In a robot joint, a crossed roller bearing sits in a round housing. This part holds the bearing's outer ring down, carries the output's lip seal, and stops the whole joint drive as it slides into its shell. Heights are from the housing's top face.
- Bearing outer ring: 56 mm diameter, standing 1.12 mm proud at full width. The width tolerance is 0 / −0.075 mm.
- Eight M3 cap screws on a 64 mm circle clamp the stack. Their heads are 5.5 mm across and 3 mm high.
- Seal: 45 × 52 × 4 mm, seated just above the bearing.
- A turning flange passes 6.6 mm above the housing. Its hub is 45 mm in diameter.
- Shell: 70 mm bore, opening to 72.2 mm at a shoulder level with the housing's top.
- Peak tilting moment on the bearing: 107 N m. Grease inside.
- 2,000 a year.

Everything here is round and concentric, so the cover is turned from 7075 and then drilled.

The ring must be clamped whatever its width. I make the recess over it 1 mm deep, against the 1.12 mm that it stands proud. The cover therefore touches the ring first and leaves 0.045 to 0.12 mm under its rim, and the screws spring the 3 mm rim down over that gap. Under 107 N m each screw sees an extra 4 × 107 / (8 × 0.064) = 840 N, or about 170 MPa in an M3.

The rim is 72 mm across. It overhangs the 70 mm bore by 1 mm all round, and that is the stop in the shell. A collar 54.8 mm across rises 2 mm above the rim and gives the seal its full 4 mm of seat. It clears the screw heads by 1.8 mm and the turning flange by 1.5 mm.

CAD program (build123d, mm):

```python
"""Large bearing cover. Z = 0 is the top face of its rim, 3.12 mm above the housing's top face; the seal's side faces up."""

import math
from build123d import *

NIP = 0.12  # the gap that is left behind cover and clamp disc when they touch the roller bearing's rings; the case screws then spring the cover's rim down onto the housing
LEAD_IN = 0.3
CLEAR = {2: 2.2, 2.5: 2.7, 3: 3.2, 4: 4.3, 5: 5.3, 6: 6.6}


class Sizes:
    def __init__(self, **sizes):
        self.__dict__.update(sizes)


class Module(Sizes):
    """One size of joint module. Its axis is Z, the shells' seam is at 0, and the output faces up."""

    def __init__(self, **sizes):
        super().__init__(**sizes)
        self.r = self.d / 2
        self.band_end = self.row + self.band / 2
        self.cover_top = self.flange_foot - 0.5 - self.m
        self.roller_top = self.cover_top - 2
        self.cover_foot = self.roller_top - 1
        self.housing_top = self.cover_foot - NIP
        self.roller_foot = self.roller_top - ROLLER_WIDTH
        self.hub_foot = self.roller_foot + self.plug
        self.plug_top = self.hub_foot - NIP
        self.cup_top = self.roller_foot - self.disc
        self.boss_foot = self.cup_top - self.boss_thick
        self.cup_foot = self.cup_top - self.cup
        self.case_top = self.cup_foot + SPLINE_PILOT
        self.housing_foot = self.case_top + self.teeth - 2
        self.wave_top = self.cup_foot + self.teeth - 1
        self.shaft_top = self.wave_top - INPUT_SEAL_WIDTH
        self.ball_top = self.cup_foot - 1 - WAVE_HIGH  # of the front bearing, which floats
        self.stack_top = self.ball_top - self.ball_width + 0.5
        self.stack_foot = self.stack_top - self.stack
        self.ball_foot = self.stack_foot - 1.5 - self.ball_width  # of the rear bearing, which locates the rotor
        self.back = self.ball_foot + 1
        self.case_foot = self.back + 1
        self.brake_foot = self.back - self.brake_thick
        self.shaft_foot = self.brake_foot - RING_GAP - DISH
        self.code = self.shaft_foot - RING_GAP - OUTPUT_RING[1]  # the encoder rings' face
        self.board = self.back - BRAKE_PLATE - self.standoff
        self.lead_r = self.stator / 2 - 3.5


ROLLER_WIDTH = 8
SEAL_WIDTH = 4
INPUT_SEAL_WIDTH = 3
SPLINE_PILOT = 2.5
BRAKE_PLATE = 1.5
WAVE_HIGH = 1
OUTPUT_RING = (29, 1.1)
DISH = 0.5
RING_GAP = 0.3
LARGE = Module(name="Large", shell=82, d=70, row=7, band=7, rim_m=2.5, rim_length=10, m=3, case_length=35, count=8, pcd=64, pin=3, pin_length=12,
               flange_foot=3.5, face=10.5, link_m=4, link_length=10, link_pcd=38, roller_bore=40, roller=56, hub=45, seal=52, disc=2, plug=3,
               gear=20, ratio=100, cup=19, pitch_d=50.8, teeth=7.5, pilot=53, boss=32, boss_thick=3, spigot=16, cup_m=5, cup_length=16, cup_pcd=24,
               shaft=15, ball=24, ball_width=5, ball_name=6802, wave=(2, 0.3), tube=10, stator=60, air=43, stack=18, rotor_bore=33, winding=3,
               brake=54, brake_thick=8, standoff=10, motor_nm=0.86, brake_nm=1, rated=60, peak=107, speed=180,
               inlet=(-1, 15), outlet=20, pad_r=26.5, bundle=3.5, tie=20, bus_amps=8, motor_amps=11.5)
DOWN = (Align.CENTER, Align.CENTER, Align.MAX)


def broken(outline):
    """An outline of (r, z) or (r, z, chamfer) corners, with its chamfers drawn out."""
    points = []
    for before, corner, after in zip([outline[-1], *outline], outline, [*outline[1:], outline[0]]):
        if len(corner) == 2:
            points.append(corner)
        else:
            points += [tuple(c + (o - c) * corner[2] / math.dist(corner[:2], other[:2]) for c, o in zip(corner[:2], other)) for other in (before, after)]
    return points


def half_section(outline):
    return Plane.XZ * Face(Wire.make_polygon(broken(outline)))


def spaced(count, start=0.0):
    return [(k + start) * 360 / count for k in range(count)]


def on_circle(d, angles, z=0, down=False):
    """Places on a bolt circle, their Z pointing out of the face."""
    return [Rot(0, 0, a) * Pos(d / 2, 0, z) * Rot(180 * down, 0, 0) for a in angles]


def drilled(places, d, depth):
    with Locations(*places):
        Cylinder(d / 2, depth, align=DOWN, mode=Mode.SUBTRACT)


def bearing_cover_outline(j):
    """Presses the roller bearing's outer ring, carries the seal, and stops the module in its shell."""
    top, boss = j.roller_top + SEAL_WIDTH, j.seal / 2 + 1.4
    return [(j.seal / 2, top, LEAD_IN), (boss, top, LEAD_IN), (boss, j.cover_top), (j.r + 1, j.cover_top, LEAD_IN), (j.r + 1, j.cover_foot),
            (j.roller / 2 + 0.05, j.cover_foot, LEAD_IN), (j.roller / 2 + 0.05, j.roller_top), (j.seal / 2, j.roller_top)]


j = LARGE

with BuildPart() as cover:
    revolve(half_section(bearing_cover_outline(j)))
    drilled(on_circle(j.pcd, spaced(j.count), j.cover_top), CLEAR[j.m], j.cover_top - j.cover_foot)

result = cover.part
```
